A round shop robot needs a shell between its lower skirt and its load deck. The deck stands on posts, so the shell carries only itself, what is fixed in its openings, and knocks. Heights are from the floor; x runs backward from the base's axis.
- Skirt below: radius 250, top at 240 in the rear half. In the front half a scanner looks out just below 240.
- Deck underside: 390, with M4 screws at x = −136, y = ±164 and x = 148, y = ±153.
- Posts and equipment rise to the deck within radius 202, 175 mm to each side and 162 mm to the front.
- Front: a recess 170 x 64 at height 340.
- Left: a 214 x 64 panel at 342, its sockets within 125 x 32. Right: a 214 x 74 service hatch at 342, to be reached through by hand. Each has four M3 screws, 200 x 50 apart, into tapped strips 12 wide that are stuck upright behind the shell's wall.
- Three sensors, 48 x 14, at height 257, dead ahead and at ±55°.
- 150 a year.

A shell 500 mm across at 150 a year suits thermoforming: one male tool, 5 mm ABS sheet, and all openings routed afterwards. A sheet 600 mm square has 0.36 m²; drawn over the tool it has about 0.56 m², so 5 mm thins to 3.2 mm on average, near the 3 mm wall that is drawn. An injection mould would not pay back.

The walls lean 3°, so the shell comes off its tool. It starts at radius 250, 1 mm above the skirt. A rounded rim and a sloping shoulder lead into a narrower housing that ends in a flat top under the deck. A formed step 1.8 mm high runs just inside the rim.

The corner where the housing rises from the shoulder has a radius of 5 mm outside, 8 mm on the tool. Sheet does not draw into a sharp corner, and knocks would start cracks there. On the right the radius ends at height 304, and the hatch begins at 305, so there is no room for a much larger one.

The top is cut open to radius 205, 178 mm each side and 175 mm to the front, 3 mm clear of the posts. What remains is a flange for the four M4 screws.

The left window is 140 x 48, which clears the sockets. The right one is 184 x 62, as wide as the hatch's screws allow, because hands go through it. The panels cover both edges, so the routed cut stays out of sight.

The three sensor slots are cut 48.4 x 14.4. The sensors' own size, 48 x 14, would leave no play for the router.

CAD program (CadQuery, mm):

```python
"""Top cover."""

import math
import cadquery as cq

SIDES = (-1, 1)
BASE_R = 250
SLOT_Z = (208, 240)  # scanner slot across the front half
SEAM = 1
RIM_Z, RIM_R, SHOULDER_Z = 280, 8, 300
RIM_SEAM = (240, 1.8)  # radius and height of the seam just inside the rim, which is formed as a step
COVER_T, DRAFT = 3, 3
HOUSING_R, HOUSING_W, HOUSING_FRONT, HOUSING_CORNER = 232, 200, -205, 30
HOUSING_FOOT_R = 5  # outside radius where the housing rises from the shoulder
COVER_MOUTH = (205, 178, -175)  # radius, half width and front of the opening under the deck
DECK_Z = 400
DECK_T = 10
COVER_SCREWS = [(x, s * y) for x, y in ((-136, 164), (148, 153)) for s in SIDES]
OVALS, OVAL, OVAL_Z = (125, 180, 235), (48, 14), 257  # ultrasonic pairs in the rim
OVAL_PLAY = 0.4  # of a pair in its routed slot
RECESS, RECESS_Z = (170, 64, 30), 340  # width, height and depth of the front recess
PANEL = (214, 64)
PANEL_Z = 342
PANEL_WINDOW = (140, 48)
PANEL_SCREW_PITCH = 50
HATCH = (PANEL[0], 74)
HATCH_WINDOW = (184, 62)
DECK_UNDER = DECK_Z - DECK_T
CLEARANCE = {3: 3.4, 4: 4.5}


def polar(r, bearing, z=0):
    return cq.Vector(r * math.cos(math.radians(bearing)), r * math.sin(math.radians(bearing)), z)


def grid(dx, dy):
    return [(sx * dx / 2, sy * dy / 2) for sx in SIDES for sy in SIDES]


def drill(plane, points, m, depth):
    """Clearance holes for thread m, down from this plane."""
    return (
        cq.Workplane(plane)
        .workplane(offset=0.6)
        .pushPoints(points)
        .circle(CLEARANCE[m] / 2)
        .extrude(-(depth + 0.6))
    )


def outline(points, radii):
    """A face through these corners; radii: {corner's index: fillet radius}."""
    sketch = cq.Sketch().polygon([*points, points[0]])
    for k, r in radii.items():
        sketch = sketch.reset().vertices(cq.selectors.NearestToPointSelector(points[k])).fillet(r)
    return sketch.reset()


LEAN = math.tan(math.radians(DRAFT))


def deck_outline(r, half_width, front, corner):
    return (
        cq.Sketch()
        .circle(r)
        .push([(front + 2 * r, 0)])
        .rect(4 * r, 2 * half_width, mode="i")
        .reset()
        .vertices(">Y or <Y or <X")
        .fillet(corner)
        .reset()
    )


def at_foot(edge):
    middle = edge.positionAt(0.5)
    return middle.y > 1 and math.hypot(middle.x, middle.y) < HOUSING_R and middle.z < SHOULDER_Z + 10


def top_cover_body(wall=0, below=0):
    """The formed shell's outside, or with its wall the tool that it is drawn over."""
    z0, rim = SLOT_Z[1] + SEAM - below, BASE_R - wall
    rise = (SHOULDER_Z - RIM_Z) / (BASE_R - HOUSING_W)
    shoulder = [(rim - LEAN * (RIM_Z - SLOT_Z[1]), RIM_Z - wall * 0.7), (HOUSING_W - 20, SHOULDER_Z + 20 * rise - wall * 1.08)]
    r = RIM_SEAM[0] - wall * 0.8
    z = shoulder[0][1] + rise * (shoulder[0][0] - r)
    section = [(0, z0), (rim + LEAN * below, z0), shoulder[0], (r, z), (r - 0.6 * RIM_SEAM[1], z + RIM_SEAM[1]), shoulder[1], (0, shoulder[1][1])]
    base = (
        cq.Workplane("XZ")
        .placeSketch(outline(section, {2: RIM_R - wall, 4: COVER_T + 0.5 - wall}))
        .revolve(360, (0, 0), (0, 1))
    )
    housing = (
        cq.Workplane("XY", origin=(0, 0, RIM_Z - 10))
        .placeSketch(deck_outline(HOUSING_R - wall, HOUSING_W - wall, HOUSING_FRONT + wall, HOUSING_CORNER - wall))
        .extrude(DECK_UNDER - wall - RIM_Z + 10, taper=DRAFT)
    )
    body = base.union(housing).faces(">Z").edges().fillet(6 - wall)
    # The housing's foot is rounded on one half, which is then mirrored, so that the radius crosses no seam of the shoulder
    half = cq.Workplane("XY").box(4 * BASE_R, 2 * BASE_R, 4 * BASE_R, centered=(True, False, True))
    return (
        body.intersect(half)
        .edges()
        .filter(at_foot)
        .fillet(HOUSING_FOOT_R + wall)
        .mirror("XZ", union=True)
    )


def wall_place(bearing, distance, z):
    """On a drafted wall of the housing: z out of it, y up along it."""
    out = polar(1, bearing)
    origin = polar(distance - LEAN * (z - RIM_Z + 10), bearing, z)
    return cq.Plane(origin, polar(1, bearing + 90), out + cq.Vector(0, 0, LEAN))


PANEL_PLACE = wall_place(270, HOUSING_W, PANEL_Z)
HATCH_PLACE = wall_place(90, HOUSING_W, PANEL_Z)
RECESS_MOUTH = cq.Plane(wall_place(180, -HOUSING_FRONT, RECESS_Z).origin, (0, -1, 0), (-1, 0, 0))
OVAL_PLACES = [
    cq.Plane(polar(BASE_R - LEAN * (OVAL_Z - SLOT_Z[1]) - 0.6, a, OVAL_Z), polar(1, a + 90), polar(1, a))
    for a in OVALS
]

cover = top_cover_body().cut(top_cover_body(COVER_T, 1))

mouth = (
    cq.Workplane("XY", origin=(0, 0, DECK_UNDER - COVER_T - 1))
    .placeSketch(deck_outline(*COVER_MOUTH, 20))
    .extrude(COVER_T + 2)
)
cover = cover.cut(mouth)

for place, size, corner in ((RECESS_MOUTH, RECESS, 10), (PANEL_PLACE, PANEL_WINDOW, 6), (HATCH_PLACE, HATCH_WINDOW, 6)):
    window = cq.Sketch().rect(*size[:2]).vertices().fillet(corner).reset()
    cover = cover.cut(cq.Workplane(place).placeSketch(window).extrude(2 * COVER_T, both=True))

for place in OVAL_PLACES:
    cover = cover.cut(
        cq.Workplane(place)
        .slot2D(OVAL[0] + OVAL_PLAY, OVAL[1] + OVAL_PLAY)
        .extrude(COVER_T + 3, both=True)
    )

cover = cover.cut(drill(cq.Plane((0, 0, DECK_UNDER)), COVER_SCREWS, 4, COVER_T + 0.5))
for place, size in ((PANEL_PLACE, PANEL), (HATCH_PLACE, HATCH)):
    cover = cover.cut(drill(place, grid(size[0] - 14, PANEL_SCREW_PITCH), 3, COVER_T + 0.5))

result = cover
```
